Passengers' benches show through the windows of a 1:24 model tram. This part is the flat surface of one bench.

- It rests on two upright end supports, each 2 mm thick, with centres 20 mm apart.
- Measured back from the supports' front edge, their level tops run from 0 to 15 mm. From 15 to 18 mm each rises as a post, which stands well above the bench.
- A separate backrest, 2 mm thick, will stand on this part against the front of the posts.
- The side wall is 19 mm from the bench's middle. On the other side the aisle begins 16 mm from the middle.
- It must find its own place on the supports, because it is fitted by hand.
- It carries no load beyond handling. Indoor use.
- 12,000 a year.

The bench needs a flat board that locates on two posts, so I laser-cut it from 2 mm plywood and paint it.

It is 30 mm wide, which leaves 4 mm beyond each support and stays inside both the wall and the aisle line. It is 19 mm deep: 1 mm overhangs the supports at the front, and the rear edge is flush with the backs of the posts. The posts and the backrest take the rear 5 mm, which leaves 14 mm to sit on. At 1:24 that is 336 mm, shallow for a real bench, but enough for one that is only seen through the windows.

Two notches in the rear edge fit round the posts. Each is 2.2 mm wide for a 2 mm post, so the board can't shift sideways, and the notch's front stops it against the post. Because the notches are open at the back, the board can be slid in from the front as well as lowered. The level tops of the supports give the glue its area. The corners are rounded to 1.5 mm.

The model, in CadQuery:

```python
"""Seat. y points to the back, and the supports' front edge is at y = -7; z = 0 is halfway through the board."""

import cadquery as cq

PLY = 2
TAB_PLAY = 0.2
SEAT_W = 30
SEAT_D = 16
SEAT_LEGS = 10
SEAT_POST = 3


def slots(places, w, h):
    """Slots for tabs of w by h."""
    return (
        cq.Workplane("XY")
        .pushPoints(places)
        .rect(w + TAB_PLAY, h + TAB_PLAY)
        .extrude(PLY, both=True)
    )


result = (
    cq.Workplane("XY")
    .center(0, SEAT_POST / 2)
    .rect(SEAT_W, SEAT_D + SEAT_POST)
    .extrude(PLY / 2, both=True)
    .edges("|Z")
    .fillet(1.5)
    .cut(slots([(x, (SEAT_D + SEAT_POST) / 2) for x in (-SEAT_LEGS, SEAT_LEGS)], PLY, SEAT_POST))
)
```
